Design the tread of a magnetically held wheel that rolls along a smooth HDPE cable sheath, 76 mm in diameter, in sun and rain. Its hub has a rim 56 mm in diameter and 26 mm wide with 0.5 mm chamfers, and the hub's axis lies 36 mm above the sheath, inside a fork 36 mm wide. The wheel is pressed on with 970 N and transmits up to 10.5 N·m. Magnets hang 5 mm off the sheath beside it, so the tread may give 1 mm at most, and it must not mark the sheath. The yearly need is 24.

The axis height fixes the outside at 72 mm, which leaves 8 mm of rubber over the rim. A soft compound would let the magnets sink, so I choose millable polyurethane rubber of 95 Shore A. It must be the polyether type (EU), because rain breaks down the polyester type in time. It is stabilised against light and filled with silica instead of carbon black, which can rub off on the sheath. I estimate 0.8 mm of give under 970 N, to be measured on the first wheel.

It is pressed and vulcanised directly onto the primed hub. The drive torque then asks little of the bond: 10.5 N·m at 28 mm radius is 375 N, spread over some 4,500 mm² of rim, or about 0.08 MPa.

The tread is 30 mm wide, which leaves 3 mm to the fork on each side. It wraps the rim with 2 mm lips that reach in to 46 mm diameter, so the rubber is also held sideways by its shape. The outer edges are rounded to 0.5 mm.

The model, in CadQuery:

```python
"""Tyre."""

import cadquery as cq

LEAD_IN = 0.5
WHEEL_D, WHEEL_W, WHEEL_RECESS_D, TYRE_EDGE_R = 72, 30, 46, 0.5
HUB_D, HUB_W = 56, 26  # the tyre wraps the hub's rim; its tread gives 10% under the magnets' pull

rim = cq.Workplane("XY").cylinder(HUB_W, HUB_D / 2).edges("%CIRCLE").chamfer(LEAD_IN)

tyre = (
    cq.Workplane("XY")
    .cylinder(WHEEL_W, WHEEL_D / 2)
    .edges("%CIRCLE")
    .fillet(TYRE_EDGE_R)
    .faces(">Z")
    .workplane(origin=(0, 0, 0))
    .hole(WHEEL_RECESS_D)
    .cut(rim)
)

result = tyre
```
